Between the coil and the plunger of a silane valve stands a fixed tube that keeps the gas in and lets the magnetic field through. Its foot enters a counterbore 8.5 mm wide and 0.8 mm deep in a steel flange with a 7 mm bore; measured from that counterbore's floor, a magnet pole with a spigot 6.95 mm wide and 0.8 mm long closes the top, its face at 10.2 mm, and a steel flux washer with an 8.7 mm hole surrounds the tube from 0.8 to 3.8 mm. A 6.5 mm plunger moves inside and needs 0.25 mm of clearance all round. The tube bears 64 bar while a screw in the pole pulls it lengthwise with 800 N, both ends must be helium-tight, and 4,000 are made a year.

The field has to cross this wall to reach the plunger, which argues for a thin tube of a steel that isn't magnetic. Magnetic steel would lead flux past the gap that does the pulling. I chose 316L, turned from bar.

The plunger's clearance gives the 7 mm bore, level with the flange's. The outside is 8.45 mm, so it slips into the counterbore and passes the flux washer with 0.125 mm to spare. That leaves a wall of 0.725 mm.

It is enough. Round the tube, 64 bar gives 6.4 × 3.5 / 0.725 = 31 MPa. Lengthwise, the screw's 800 N and the gas's 6.4 × 38.5 = 246 N act on 17.6 mm², which is 59 MPa.

The length is 10.2 + 0.8 = 11 mm: the pole's shoulder rests on the square top end, so this length sets the magnet's air gap. Both ends are laser welded through the whole wall, because a rubber seal would let some helium seep. A small taper at the foot helps it into the flange.

The part in FreeCAD (millimetres):

```python
"""Sleeve."""

import FreeCAD as App
import Part
from FreeCAD import Vector

SLIP = 0.05  # play of a slip fit, off the shaft
BODY_H = 25
CHAMBER_DEEP = 1.5
CHAMBER_Z = BODY_H - CHAMBER_DEEP
FLANGE_H = 12.5
AIR_GAP = 0.6
ORIFICE_H = 2.8
PLUNGER_L = 20
SLEEVE_D, SLEEVE_BORE, SLEEVE_SUNK, POLE_SPIGOT = 8.5, 7, 0.8, 0.8  # the welds fuse these short spigots and leave no crevice
SEAT_Z = CHAMBER_Z + ORIFICE_H
SLEEVE_Z, POLE_Z = BODY_H + FLANGE_H - SLEEVE_SUNK, SEAT_Z + PLUNGER_L + AIR_GAP
SLEEVE_L = POLE_Z + POLE_SPIGOT - SLEEVE_Z

FOOT_D, FOOT_H = SLEEVE_D - 0.45, 0.3
OUTER_D = SLEEVE_D - SLIP

foot = Part.makeCone(FOOT_D / 2, OUTER_D / 2, FOOT_H)
tube = Part.makeCylinder(OUTER_D / 2, SLEEVE_L - FOOT_H, Vector(0, 0, FOOT_H))
bore = Part.makeCylinder(SLEEVE_BORE / 2, SLEEVE_L + 2, Vector(0, 0, -1))
sleeve = foot.fuse(tube).cut(bore).removeSplitter()

result = sleeve
Part.show(result)
```
